A tabletop robot arm needs its driven forearm: a lever that turns on the elbow and carries the claw. Number needed: 2,000 a year.

Take the elbow axis as zero. The wrist lies 80 mm forward, and the push rod's pin 35 mm back, all three in one straight line.

At elbow and wrist the forearm turns on M3 screws that are fixed in the neighbours. At the rear it is the other way round: the M3 pin must stay fixed in the forearm, and the push rod turns on it.

The claw and its load weigh 0.8 N at the wrist. If the claw is blocked, the push rod can put 0.157 N m into the forearm about the elbow. The push rod and the upper arm run on either side, with 3.4 mm between their faces. It works indoors and is handled by pupils.

With 3.4 mm between the neighbours, a 3 mm plate leaves 0.2 mm of play on each side. I laser-cut it from acrylic sheet.

The bar is 8 mm wide with round ends. Bending peaks at the elbow, exactly where the pivot hole weakens it. There a round boss of 5 mm radius raises the section to 10 mm, blended into the bar with 6 mm fillets so that no sharp corner starts a crack. With the 3.3 mm hole taken out, the section modulus is 48 mm³ and a blocked claw causes 157 / 48 = 3.3 MPa there. The highest stress now lies 4.6 mm ahead of the elbow, where the fillets run out into the 8 mm bar: 157 × 75.4 / 80 = 148 N mm on 32 mm³, which is 4.6 MPa. The plain bar would see 5.3 MPa at its hole.

Elbow and wrist holes are 3.3 mm, in which an M3 screw turns freely. The rear hole is 2.6 mm: the pin forms its own thread, and friction keeps it from backing out as the rod swings.

CAD program (OpenSCAD, mm):

```openscad
// Long forearm.

$fn = 96;

T = 3;         // black acrylic with its brown masking left on
RUN_D = 3.3;   // an M3 screw turns freely
FORM_D = 2.6;  // an M3 screw forms its own thread, and the friction locks it
LINK = 80;
TAIL = 35;
FOREARM_W = 8;
ELBOW_BOSS_R = 5;
BLEND_R = 6;

// A bar along x with a round boss blended into it at the origin.
module bossed_outline(start, end, width, boss_r) {
    offset(r = -BLEND_R) offset(delta = BLEND_R) {
        hull()
            for (x = [start, end])
                translate([x, 0]) circle(d = width);
        circle(r = boss_r);
    }
}

module forearm() {
    linear_extrude(height = T)
        difference() {
            bossed_outline(-TAIL, LINK, FOREARM_W, ELBOW_BOSS_R);
            for (x = [0, LINK])
                translate([x, 0]) circle(d = RUN_D);
            translate([-TAIL, 0]) circle(d = FORM_D);
        }
}

forearm();
```
